A robot's front road wheels swing on an arm made of two mirrored plates. Design the left one. Datum: the pivot, seen from the plate's outer face, with u toward the wheel and v to the left of u, in mm.

- Pivot: a pressed bush, 18 outside, at (0, 0).
- Shock pin spigot 10.96 at (54, 3). Axles of 11.97 at (135, 0) for the wheels and at (42, -21) for a guide roller.
- Distance of the plate's outer face from the track's middle: 32.25 at pivot, shock and roller, as the pivot end runs inside a fixed plate; 37.5 at the wheel axle, where a collar seats.
- With the shock shut at 3,975 N, the pair bears 1,950 N at the wheels. In turns there are also 300 N sideways at the tread, 49 below the axle.
- Mud and water, millions of small load changes.
- 120 a year.

The outer face has to step out 5.25 mm between roller and wheel. I fold that step into one 4 mm sheet, from u 95 to 116, so the plate needs no packing pieces and both seats stay flat.

Plain bending at the shock hole is only about 55 MPa. The windows and the sideways force raise it: I estimate some 220 MPa at a window's corner, still to be tested. 6061-T6 yields near 240, so I choose 7075-T6, at about 480. Bare, this alloy pits in mud and water, where cracks then start, so I have the plate anodised about 0.01 mm thick and sealed, after bending and reaming. The coat narrows each hole by about 0.01 mm, which leaves the shock pin's spigot 0.03 mm of play; the bush is pressed in afterwards. A coat also costs some fatigue strength, so the test has to be done on anodised plates.

That alloy cracks in tight bends. The inner radius is 35 mm, where the skin stretches 4 / 74 = 5.4 %, and the blank is cut so that the bends cross the grain.

The outline wraps radii of 19 mm at the pivot, 16 at the wheel and 10.5 at the roller. Two windows save weight, and the longer one stops short of the second bend. At that end, near u 107, a square cut would leave two sharp corners, where cracks would start, so both are rounded to 2 mm. Bush and shock holes are reamed; the axle holes are 12.2 mm.

The model, in CadQuery:

```python
"""Left front arm, of 7075-T6. It is anodised 0.01 thick and sealed once it is bent and reamed."""

import math
import cadquery as cq


def polar(radius, angle, centre=(0, 0)):
    return (centre[0] + radius * math.cos(math.radians(angle)), centre[1] + radius * math.sin(math.radians(angle)))


AXLE_HOLE = 12.2
FRONT_ARM_L = 135
PLATE_T, PLATE_OUT = 4, 37.5
PLATE_LOBE_R = 10.5
ARM_OUT, ARM_BEND_R, JOGGLE_L = 32.25, 35, 21  # the hard 7075 is bent over a wide radius punch, across its grain
JOGGLE = PLATE_OUT - ARM_OUT
WINDOW_END = 0.55  # share of the joggle at which a window ends, clear of the second bend
WINDOW_END_R = 2  # sharp corners there would start cracks
ARM_TIP_R = 15
FRONT_ARM_R, FRONT_JOGGLE_U, FRONT_SHOCK, GUIDE_UV = 19, 95, (54, 3), (42, -21)
FRONT_ARM_WINDOWS = [[(21, -3), (44, -1), (44, 12), (21, 12)], [(66, -14), (114, -3), (114, 3), (70, 2)]]
BUSH = dict(bore=16, od=18, oversize=0.04, length=12, flange=24, wall=1)
SHOCK_SPIGOT_D = 11


def tangent_angles(circles):
    """For a band laid clockwise round circles (x, y, r): the direction of the outward normal of the straight that leaves each."""
    return [math.degrees(math.atan2(b[1] - a[1], b[0] - a[0]) + math.acos((a[2] - b[2]) / math.dist(a[:2], b[:2]))) for a, b in zip(circles, [*circles[1:], circles[0]])]


def band(circles, reach=10):
    """The solid inside a band that is laid clockwise round the circles."""
    angles = tangent_angles(circles)
    x, y, r = circles[-1]
    outline = cq.Workplane("XY", origin=(0, 0, -reach)).moveTo(*polar(r, angles[-1], (x, y)))
    for k, (x, y, r) in enumerate(circles):
        sweep_angle = (angles[k - 1] - angles[k]) % 360
        outline = outline.lineTo(*polar(r, angles[k - 1], (x, y))).threePointArc(
            polar(r, angles[k] + sweep_angle / 2, (x, y)), polar(r, angles[k], (x, y))
        )
    return outline.close().extrude(2 * reach)


def bent_sheet(start, length):
    """The sheet of an arm: it steps out to the collar's seat before the wheel."""
    end = start + JOGGLE_L
    shift = PLATE_T * math.tan(math.atan2(JOGGLE, JOGGLE_L) / 2)
    sheet = (
        cq.Workplane("XZ", origin=(0, 40, 0))
        .polyline([
            (-30, 0), (start, 0), (end, JOGGLE), (length + 20, JOGGLE),
            (length + 20, JOGGLE - PLATE_T), (end + shift, JOGGLE - PLATE_T), (start + shift, -PLATE_T), (-30, -PLATE_T),
        ])
        .close()
        .extrude(80)
    )
    bends = [
        (start, 0, ARM_BEND_R),
        (start + shift, -PLATE_T, ARM_BEND_R + PLATE_T),
        (end, JOGGLE, ARM_BEND_R + PLATE_T),
        (end + shift, JOGGLE - PLATE_T, ARM_BEND_R),
    ]
    for x, z, radius in bends:
        sheet = sheet.edges(cq.selectors.NearestToPointSelector((x, 0, z))).fillet(radius)
    return sheet


def holes(places, d, reach=8):
    return cq.Workplane("XY", origin=(0, 0, -reach)).pushPoints(places).circle(d / 2).extrude(2 * reach)


circles = [(0, 0, FRONT_ARM_R), (FRONT_ARM_L, 0, ARM_TIP_R + 1), (*GUIDE_UV, PLATE_LOBE_R)]

plate = bent_sheet(FRONT_JOGGLE_U, FRONT_ARM_L).intersect(band(circles))

slant = cq.Plane(
    origin=(FRONT_JOGGLE_U + WINDOW_END * JOGGLE_L, 0, WINDOW_END * JOGGLE),
    xDir=(0, 1, 0),
    normal=(JOGGLE_L, 0, JOGGLE),
)
window_side = cq.Workplane(slant).rect(100, 100).extrude(-120)
for window in FRONT_ARM_WINDOWS:
    opening = cq.Workplane("XY", origin=(0, 0, -10)).polyline(window).close().extrude(20).edges("|Z").fillet(1)
    plate = plate.cut(opening.intersect(window_side))

# round the end of the window that the slant cuts off
plate = plate.faces(cq.selectors.ParallelDirSelector(slant.zDir)).edges("not |Y").fillet(WINDOW_END_R)

result = (
    plate
    .cut(holes([(0, 0)], BUSH["od"]))
    .cut(holes([FRONT_SHOCK], SHOCK_SPIGOT_D))
    .cut(holes([(FRONT_ARM_L, 0), GUIDE_UV], AXLE_HOLE))
)
```
